- Job: keep grease in a ball bearing and dirt out, yet let surplus grease escape when the bearing is refilled. All positions are from the ball plane.
- Running surface: a ground land, 40 mm across, at up to 1,500 rpm.
- Carrier: a steel cover, 0.46 mm thick, with a 42 mm hole. Its inner face lies at 7.84 mm out to about 51 mm diameter, then rises into a hollow bead 54.5 mm across. Its foot leans outward and ends at 6.2 mm.
- On fitting, the foot is pressed back to 6.5 mm against the outer ring's floor, which spans 52 to 56 mm diameter. That joint must be tight too.
- A cage up to 49.4 mm across reaches 5.8 mm.
- Lithium grease, air from -15 to +50 °C.
- 100,000 a year.

Rubbing speed is π × 0.040 × 25 = 3.1 m/s, which nitrile rubber stands in grease. It is pressed and cured onto the primed cover, so it fills the bead and can't creep out.

The free bore is 39.5 mm, 0.5 mm tight on the land. The lip is 0.8 mm thick and leans outward at 50° from the radial plane. It therefore bends lightly, and grease pressing from inside lifts it. Its tip ends in a 0.3 mm flat.

Behind the cover the rubber is 1.3 mm thick and ends at 6.54 mm, clear of the cage. Toward the foot it thickens into a rim that reaches in to 6.2 mm from 52 mm diameter out to the foot. The floor is at 6.5 mm, so fitting squeezes the rim by 0.3 mm and seals the cover's edge.

CAD program (OpenSCAD, mm):

```openscad
/* Lip seal. As moulded: bonded to the whole inside of the cover and keyed into its bead. The crimp clamps its rim on the seat's floor, which locks and seals it.
The lip leans outward, so that it bends lightly on the land and surplus grease lifts it. */

$fn = 192;

OUTER_W = 18;
SHOULDER_D = 52;
SHEET = 0.46;
BEAD_D = 54.5;
BEAD_R = 0.8;
DISH_D = 51;
DISH_DEPTH = 0.7;
DISH_SLOPE = 45;
COVER_HOLE = 42;
KNEE_Z = 7.3;
// before fitting, the foot and the rubber's rim reach further and the foot leans less
BLANK_Z = 6.2;
BLANK_FLARE = 30;
RUBBER_T = 1.3;
RUBBER_RIM_D = 51;
// free, before the land spreads it
LIP_D = 39.5;
LIP_Z = 7.6;
LIP_LEAN = 50;
LIP_T = 0.8;
LIP_FLAT = 0.3;
ARC_STEPS = 16;

FACE_Z = OUTER_W / 2;
DISH_Z = FACE_Z - DISH_DEPTH;

// The middle of the cover's sheet, from its hole over the bead and down the foot.
wall = (BEAD_D - SHEET) / 2;
crest = FACE_Z - SHEET / 2;
floor_z = DISH_Z - SHEET / 2;
foot = wall + (KNEE_Z - BLANK_Z) * tan(BLANK_FLARE);
cover_corners = [
    [COVER_HOLE / 2, floor_z],
    [DISH_D / 2, floor_z],
    [DISH_D / 2 + DISH_DEPTH / tan(DISH_SLOPE), crest],
    [wall, crest],
    [wall, KNEE_Z],
    [foot, BLANK_Z]
];

// The bend at corner b of the path a-b-c: r is its radius on the path, the points lie "side" to the right of it.
function bend(a, b, c, r, side) =
    let (
        u = (b - a) / norm(b - a),
        v = (c - b) / norm(c - b),
        heading = atan2(u[1], u[0]),
        turn = atan2(u[0] * v[1] - u[1] * v[0], u * v),
        centre = b + (v - u) / norm(v - u) * r / cos(turn / 2),
        reach = sign(turn) * r + side
    )
    [for (k = [0:ARC_STEPS])
        let (h = heading + turn * k / ARC_STEPS)
        centre + reach * [sin(h), -cos(h)]];

// The inside of the cover, which the rubber is bonded to.
cover_inside = [
    [COVER_HOLE / 2, floor_z - SHEET / 2],
    for (i = [1:len(cover_corners) - 2])
        each bend(cover_corners[i - 1], cover_corners[i], cover_corners[i + 1],
                  BEAD_R - SHEET / 2, SHEET / 2),
    [foot - SHEET / 2 / cos(BLANK_FLARE), BLANK_Z]
];

hole = COVER_HOLE / 2;
tip = LIP_D / 2;
lean = tan(LIP_LEAN);
low = DISH_Z - SHEET - RUBBER_T;
top = LIP_Z + LIP_T * norm([1, lean]);

module seal_profile() {
    polygon(concat(cover_inside, [
        [SHOULDER_D / 2, BLANK_Z],
        [RUBBER_RIM_D / 2, low],
        [tip + (LIP_Z - low) / lean, low],
        [tip, LIP_Z],
        [tip, LIP_Z + LIP_FLAT],
        [tip + LIP_FLAT, top - LIP_FLAT * lean],
        [hole, top - (hole - tip) * lean]
    ]));
}

rotate_extrude() seal_profile();
```
